Staff move a surgical robot's head by hand while two push buttons, pressed together, free the arm's brakes. This part is what they hold, and it carries the buttons.

- It mounts on a 15 mm aluminium plate with two 5.5 mm holes, 16 mm each side of the datum along the plate, and a third at the datum for the leads. M5 screws come from the far side.
- A cover lies in front of the plate, its face 15.5 mm out, with an opening 49 × 15 mm round the datum. The recess for the hand is about 60 mm high and opens to the rear.
- Nothing may stand more than 56 mm from the plate, except a separate thumb paddle fixed at the middle.
- Buttons: 12 mm bodies, 17 mm deep, with 14 mm flanges. Their leads must be hidden.
- Load: 50 N in any direction at its far end.
- Wiped with disinfectant. 25 a year.

The hidden lead channel decides the process. It runs inside the bar from the far button and turns down through the foot to the plate. Sintered PA12 gives the bar, foot and button seats in one piece without a tool.

The bar is 137 mm long, with its axis 35.5 mm from the plate. Its rear part is 28 mm thick and reaches 92 mm behind the datum, out of the recess, where a hand can close round it. Both buttons sit there, 25 mm apart, on flat seats sunk into the bar.

The seats are sunk 2 mm, where their flats are 14.4 mm wide and carry the whole 14 mm flange. Sunk 1 mm, they would be 10.4 mm wide, and the flanges would stand up to 0.9 mm clear at the sides, where disinfectant gets in.

The leads pass beneath the buttons. The bodies reach 5 mm below the bar's axis and fill their holes to within 0.1 mm, so they would shut a 6 mm channel that lay on the axis. The buttons' holes therefore end 10 mm below the axis. The channel starts 9 mm below it at the far button, with 2 mm of wall left, and rises straight to 1 mm below it at the foot's middle. That leaves 3.4 mm under the near button for the 3 mm lead; a channel that rose to the axis itself would leave 3 mm, and no play.

The foot is 48 × 14 mm, which passes the cover's opening with 0.5 mm each side. It has two holes for M5 threaded inserts, because screws would strip plain nylon. A low oval boss locates the paddle.

At the 20 mm neck beside the foot, where the channel lies nearly 4 mm off the axis, 50 N × 68 mm gives about 5 N/mm², far below what the nylon bears.

CAD program (FreeCAD, mm):

```python
"""Release grip. The bar by which the head is moved; its two buttons free the brakes.

The origin is on the bar's axis. The datum on the plate's face is at x = -245, y = 35.5, z = 0; the rear is toward -x, and the buttons face +z.
"""

import math
import FreeCAD as App
import Part
from FreeCAD import Vector

HANGER_T = 15
RELEASE_AT = (-245, 1032)
RELEASE_X = (-337, -200)
RELEASE_OUT = 43
X, Y, Z = Vector(1, 0, 0), Vector(0, 1, 0), Vector(0, 0, 1)


def outline(points):
    """A face through the corners (x, y) or (x, y, radius)."""
    corners, ends = [Vector(p[0], p[1], 0) for p in points], []
    for k, p in enumerate(points):
        here, radius = corners[k], p[2] if len(p) > 2 else 0
        if radius:
            back = (corners[k - 1] - here).normalize()
            ahead = (corners[(k + 1) % len(points)] - here).normalize()
            half = back.getAngle(ahead) / 2
            reach = radius / math.tan(half)
            middle = (back + ahead).normalize() * (radius / math.sin(half) - radius)
            ends.append((here + back * reach, here + middle, here + ahead * reach))
        else:
            ends.append((here,))
    edges = []
    for this, following in zip(ends, ends[1:] + ends[:1]):
        if len(this) == 3:
            edges.append(Part.Arc(*this).toShape())
        if (this[-1] - following[0]).Length > 1e-6:
            edges.append(Part.LineSegment(this[-1], following[0]).toShape())
    return Part.Face(Part.Wire(edges))


def oblong(x0, x1, radius, y):
    """A round-ended face in x and z, centred on z = 0."""
    a, b = x0 + radius, x1 - radius
    return Part.Face(Part.Wire([
        Part.LineSegment(Vector(a, y, -radius), Vector(b, y, -radius)).toShape(),
        Part.Arc(Vector(b, y, -radius), Vector(x1, y, 0), Vector(b, y, radius)).toShape(),
        Part.LineSegment(Vector(b, y, radius), Vector(a, y, radius)).toShape(),
        Part.Arc(Vector(a, y, radius), Vector(x0, y, 0), Vector(a, y, -radius)).toShape(),
    ]))


def turn(profile):
    """Revolves corners (radius, along) or (radius, along, fillet) about the x axis."""
    face = outline([(p[1], p[0]) + tuple(p[2:]) for p in profile])
    return face.revolve(Vector(0, 0, 0), X, 360)


RELEASE_SCREWS = [(RELEASE_AT[0] + k * 16, RELEASE_AT[1]) for k in (-1, 1)]
RELEASE_BUTTONS = (-314, -289)
BUTTON_SEAT, BUTTON_FLOOR = 12, -10  # heights from the bar's axis; at 12 the flat is wide enough for the whole flange
LEAD_Z = (-9, -1)  # the leads' channel at the far button and at the foot's middle: it passes under the buttons' bodies

x, (rear, front) = RELEASE_AT[0], RELEASE_X
plate_y = RELEASE_OUT - HANGER_T / 2

bar = turn([(0, rear), (14, rear, 8), (14, rear + 62, 10), (10, rear + 70, 10), (10, front - 22, 5), (17, front - 16, 5), (17, front, 6), (0, front)])
foot = oblong(x - 24, x + 24, 7, 0).extrude(Y * plate_y)
pad = oblong(x - 14, x + 14, 5, -9).extrude(Y * -6)
part = bar.fuse(foot).fuse(pad).removeSplitter()

holes = [Part.makeCylinder(3, 12, Vector(u, plate_y, 0), Y * -1) for u, _ in RELEASE_SCREWS]
for b in RELEASE_BUTTONS:
    holes.append(Part.makeCylinder(6.1, BUTTON_SEAT - BUTTON_FLOOR, Vector(b, 0, BUTTON_FLOOR), Z))
    holes.append(Part.makeCylinder(7.5, 3, Vector(b, 0, BUTTON_SEAT), Z))
holes.append(Part.makeCylinder(3, x - RELEASE_BUTTONS[0] + 3, Vector(RELEASE_BUTTONS[0], 0, LEAD_Z[0]), Vector(x - RELEASE_BUTTONS[0], 0, LEAD_Z[1] - LEAD_Z[0])))
holes.append(Part.makeCylinder(3, plate_y + 2, Vector(x, plate_y, 0), Y * -1))
for hole in holes:
    part = part.cut(hole)

result = part.removeSplitter()
Part.show(result)
```
